A soft heat shield covers the inside of an oven door's glass. It is a sewn cushion; this piece is the panel against the glass. Heights count from the glass.

- The filling lying on it is 400 × 332 × 15 with corner radii of 35.
- The face panel's edge is turned down round it: 402 × 334 inside, corner radii 28, from height 15 down to 5. The two panels are to be sewn together there, through a strip that goes round the outside.
- The panel must lie flat on the glass, to which the cushion is fixed.
- It is baked for 2 hours at 550 °C before fitting, then works in vacuum at up to 250 °C, and must give off neither fibres' dressing nor vapour.
- 300 cushions a year.

Baking at 550 °C rules out glass cloth with a finish and all polymers. The panel is heat-cleaned silica cloth, 1 mm thick, cut flat by laser; no tool is needed, and the same file cuts every one.

Its flat part is as large as the filling needs, and a seam allowance of 10 is turned up all round. Turned up, it measures 402 × 334 outside and reaches height 11. So it fits inside the face panel's edge and overlaps it by 6 mm, where the seam goes through both.

The corners need care. An allowance of 10 round a radius of 28 has an outer edge 10 × π/2 = 16 mm too long once it stands up, and would bunch. Each corner is therefore clipped into three tabs. With the four sides that makes 16 tabs, with small gaps between them, and the back stays flat.

The model, in CadQuery:

```python
"""Pad back."""

import math

import cadquery as cq

PAD_W = 406
PAD_H = 338
PAD_R = 30
CLOTH = 1
PAD_SEAM = 10
PAD_CLIPS = 3

fold = 2 * CLOTH
hubs = [(u * (PAD_W / 2 - PAD_R), v * (PAD_H / 2 - PAD_R)) for u, v in ((1, 1), (-1, 1), (-1, -1), (1, -1))]
reach = PAD_R - 2 * CLOTH - fold
corners = []
for k, (x, y) in enumerate(hubs):
    for n in range(PAD_CLIPS + 1):
        angle = math.radians(90 * (k + n / PAD_CLIPS))
        corners.append(cq.Vector(x + reach * math.cos(angle), y + reach * math.sin(angle), 0))

result = cq.Workplane("XY").polyline(corners).close().extrude(CLOTH)

for start, end in zip(corners, corners[1:] + corners[:1]):
    along = end - start
    inward = cq.Vector(0, 0, 1).cross(along)
    across = cq.Plane(origin=(start + end) * 0.5, xDir=inward, normal=along)
    tab = (
        cq.Workplane(across)
        .moveTo(-fold, CLOTH + PAD_SEAM)
        .lineTo(-fold, fold)
        .tangentArcPoint((0, 0), relative=False)
        .lineTo(CLOTH, 0)
        .lineTo(CLOTH, CLOTH)
        .lineTo(0, CLOTH)
        .tangentArcPoint((-CLOTH, fold), relative=False)
        .lineTo(-CLOTH, CLOTH + PAD_SEAM)
        .close()
        .extrude((along.Length - CLOTH) / 2, both=True)
    )
    result = result.union(tab)
```
